A second barrier inside a security door, between the outer skin and the lock cases. If a thief pulls the cylinder's guard, the case it is fixed to comes forward onto this part.

- x runs from the locks' centre line toward the hinges, y up from the leaf's middle, depth back from its outer face.
- It is welded into a steel tray with inner walls at x 43.5, y −292.5 and y 374.5; the tray is open at x −55.
- Skin's back at depth 17.5; lock cases' front at depth 40.
- Passing through: 50 mm guard at (0, −215); 8 mm square spindle at (0, −124), with M4 screws at x ±19; key 24 mm wide at (0, 286), with M4 screws 22 mm above and below.
- Dry, inside the leaf.
- 2,000 a year.

The case must not gather speed before it lands, so the plate stands close to it: its back is at depth 39.5 mm, 0.5 mm in front.

It is 4 mm S235, laser-cut. Mild steel welds to the thin tray without trouble. It will slow a drill rather than stop it, which I accept because the guard covers the cylinder itself.

The plate fills the tray: 98.5 mm wide and 666.6 mm high, with 0.2 mm to spare at each end so that it drops in before welding. Corners are rounded to 2 mm.

The holes follow what passes. The guard gets 51 mm, 0.5 mm clear all round; the key gets 28 mm and the spindle 20 mm. The screws by the key have 5 mm holes, still wider than the plate is thick, and those by the spindle 10 mm.

CAD program (CadQuery, mm):

```python
"""Armour plate. Welded into the tray, close in front of the cases, which bear on it if the guard is pulled.

Z = 0 is the plate's back, at depth 39.5; Z runs toward the leaf's outer face, against the depth.
"""

import cadquery as cq

SHEET = 1.5
PLATE = 4
BACKSET = 80
CENTRES = 85
SCREW_X = 19
LEVER_H = -124
KEY_H = 286
BOSS_DROP = 6
KEY_SCREW = 22
CYLINDER_H = LEVER_H - CENTRES
BOSS_H = CYLINDER_H - BOSS_DROP
ZONE = (LEVER_H - 170, KEY_H + 90)  # the lock zone
POCKET_IN = 25
POCKET_OUT = 125
GUARD_D = 50
SCREWS, KEY_SCREWS = [(-SCREW_X, 0), (SCREW_X, 0)], [(0, -KEY_SCREW), (0, KEY_SCREW)]
HOLES = [(0, LEVER_H, 20), (0, KEY_H, 28), *((x, KEY_H + y, 5) for x, y in KEY_SCREWS)]  # across, height, diameter
SKIN_HOLES = [*HOLES, (0, BOSS_H, GUARD_D + 1), *((x, LEVER_H, 10) for x, _ in SCREWS)]

piece = (
    cq.Workplane("XY")
    .center((POCKET_IN + POCKET_OUT - SHEET) / 2 - BACKSET, sum(ZONE) / 2)
    .rect(POCKET_OUT - SHEET - POCKET_IN, ZONE[1] - ZONE[0] - 2 * SHEET - 0.4)
    .extrude(PLATE)
    .edges("|Z")
    .fillet(2)
)

for x, h, d in SKIN_HOLES:
    piece = piece.cut(cq.Workplane("XY").center(x, h).circle(d / 2).extrude(PLATE))

result = piece
```
